- Closes one open side of a bent sheet tower that carries a robot's camera head, so that the head doesn't nod.
- Datum: foot of the tower on its middle axis; x to the open side, y along, z up, in mm.
- The tower's two legs have inner faces at y ±77 and edges at x 70. Its top is at z 128, with a bend inside below it from z 122.
- M4 screws come through each leg at x 55, z 22, 64 and 106.
- A drive hangs inside and reaches x 58 between the legs.
- The head weighs 12 kg; braking at 0.7 g puts 41 N along y on each open side.
- Dry inside a cover. Quantity: 120 a year.

The legs alone resist nodding only by bending across their thickness. A plate between them works in shear, which is far stiffer: 41 / (154 · 3) = 0.09 MPa.

So I fold a channel from 3 mm 5052-H32. Its web lies flush with the legs' edges at x 70, and it measures 154 mm over its two flanges, to fill the space between the legs. Each flange is 25 mm wide and has three M4 clinch nuts, because nobody can hold a nut inside once the second wall is on.

The wall runs from z 8 to z 120. That is 112 mm of the tower's height and ends just below the bend under its top. The web's inner face at x 67 clears the drive by 9 mm.

The model, in CadQuery:

```python
"""Tower wall. Stands between the tower's legs, and keeps the head from nodding. z counts from the ground, 472 mm below the tower's foot."""

import cadquery as cq

CLINCH = {3: (4.2, 6.3, 1.5), 4: (5.4, 7.9, 2), 5: (6.4, 8.7, 2), 6: (8.7, 11, 4)}  # self-clinching nuts: shank, body, height
SHEET = 3
WALL = 3
DECK_Z = 475
FRAME_TOP = DECK_Z - WALL
TOWER_X = 70
TOWER_Y = 80
TOWER_TOP = 600
WALL_SCREWS = [(55, z) for z in (494, 536, 578)]


leg, lip, foot = TOWER_Y - SHEET, WALL_SCREWS[0][0] - 10, FRAME_TOP + 8
height = TOWER_TOP - 8 - foot

inside = (
    cq.Workplane("XY", origin=(lip, 0, foot))
    .box(TOWER_X - SHEET - lip, 2 * (leg - SHEET), height, centered=(False, True, False))
    .edges("|Z and >X")
    .fillet(SHEET)
)
screws = (
    cq.Workplane("XZ")
    .pushPoints(WALL_SCREWS)
    .circle(CLINCH[4][0] / 2)
    .extrude(TOWER_Y, both=True)
)
wall = (
    cq.Workplane("XY", origin=(lip, 0, foot))
    .box(TOWER_X - lip, 2 * leg, height, centered=(False, True, False))
    .edges("|Z and >X")
    .fillet(2 * SHEET)
    .cut(inside)
    .cut(screws)
)

result = wall
```
